- Stands upright on the back of a water-jacketed vacuum chamber, stiffens it, and serves as a lifting point when the chamber is set on its cabinet.
- Datum: chamber's axis, y = z = 0; the back jacket's outer face, x = 0.
- One stands at y = 200, one at y = −200. Power terminals beside them leave |y| = 182 to 227 free.
- Above and below, the roof and floor ribs reach over the back to x = 40, with their inner edges at z = ±350.
- Three level ribs, 5 mm thick and 40 high, are fitted afterwards from behind, at z = −185, 15 and 215. Each has a notch 20.1 deep in its inner edge where it crosses.
- Water pushes the 5 mm jacket outward with up to 0.25 MPa. Behind the jacket, under each upright rib, a stay 20 wide and 600 long is welded to jacket and inner wall, and takes this push.
- Lifting: the chamber weighs about 350 kg and hangs from four points. Assume that two carry it all, 1.7 kN each, by a shackle near the top.
- 50 a year.

Two jobs meet in this strip: holding the jacket flat and carrying a shackle. I laser-cut it from 5 mm 304L, 700 × 40, to fit between the roof and floor ribs, and it is welded to the jacket in stitches. At 40 high its outer edge is level with theirs; only a lug at the upper end reaches further, to x = 85.

Three slots, 5.2 wide and 20.1 deep, open outward. The level ribs come later from behind, and their notches drop into these, so neither rib has to be cut into pieces.

The shackle hole is 16 in diameter, in the lug, at x = 65 and z = 325. That leaves 12 of metal on its outer side. If I count no more than that on the inner side, the stress is 1,720 N / (2 × 12 × 5) = 14 MPa when two points carry the chamber. A shackle with a 13 mm pin goes in, and the pin presses with 1,720 / (13 × 5) = 26 MPa. Above the hole 17 remains to the end. Where the lug leaves the strip it is 50 wide, and bends with 1,720 × 25 / (5 × 50² / 6) = 21 MPa.

The lug is there because the roof rib stands in line over the strip's end for 40 more. A hole in the strip itself, at the same height, would have that rib up to 65 above its middle. Such a shackle reaches only about 50, so it couldn't stand upright: it would lean out over the strip's outer edge, and the sling would bear on the ribs' 5 mm edges. From the lug, shackle and sling rise 25 behind the roof rib's end and touch neither rib, so webbing serves as well as chain. This holds for upright slings, as does the load of 1.7 kN; one that leaned forward to a single hook would meet the roof rib again. The chamber therefore hangs from a lifting frame, with each sling upright over its point.

The lug begins at z = 300. At y = 200 the jacket's water outlet pipe crosses behind the strip, and its top is at z = 292, so 8 stays free.

With the lug in one piece with a rib that is needed anyway, the chamber has no separate lifting lugs to add at the back. Lug and hole come from the same laser cut as the slots.

The part in CadQuery (millimetres):

```python
"""Back upright rib, drawn lying flat: x here is the brief's z, y is the brief's x (0 on the jacket), and z is the thickness."""

import cadquery as cq

SHELL_H = 700
RIB_H, RIB_T, RIB_PITCH, RIB_PLAY = 40, 5, 200, 0.2
BELT_ZS = [15 + k * RIB_PITCH for k in (-1, 0, 1)]
SHACKLE_D, SHACKLE_Z, SHACKLE_X = 16, 325, 65  # the chamber is slung by these holes in its back ribs and by its two upper clevises
LUG_Z, LUG_H = 300, 85  # the lug's lower edge, over the water outlet pipe, and its reach from the jacket, past the roof rib's end

RIB_SLOT = (RIB_T + RIB_PLAY, RIB_H + RIB_PLAY)  # about the rib's edge, so that it reaches half way in

result = (
    cq.Workplane("XY")
    .box(SHELL_H, RIB_H, RIB_T, centered=(True, False, False))
    .pushPoints([(LUG_Z, 0)])
    .rect(SHELL_H / 2 - LUG_Z, LUG_H, centered=False)
    .extrude(RIB_T)
    .pushPoints([(SHACKLE_Z, SHACKLE_X)])
    .circle(SHACKLE_D / 2)
    .cutBlind(RIB_T)
    .pushPoints([(z, RIB_H) for z in BELT_ZS])
    .rect(*RIB_SLOT)
    .cutBlind(RIB_T)
)
```
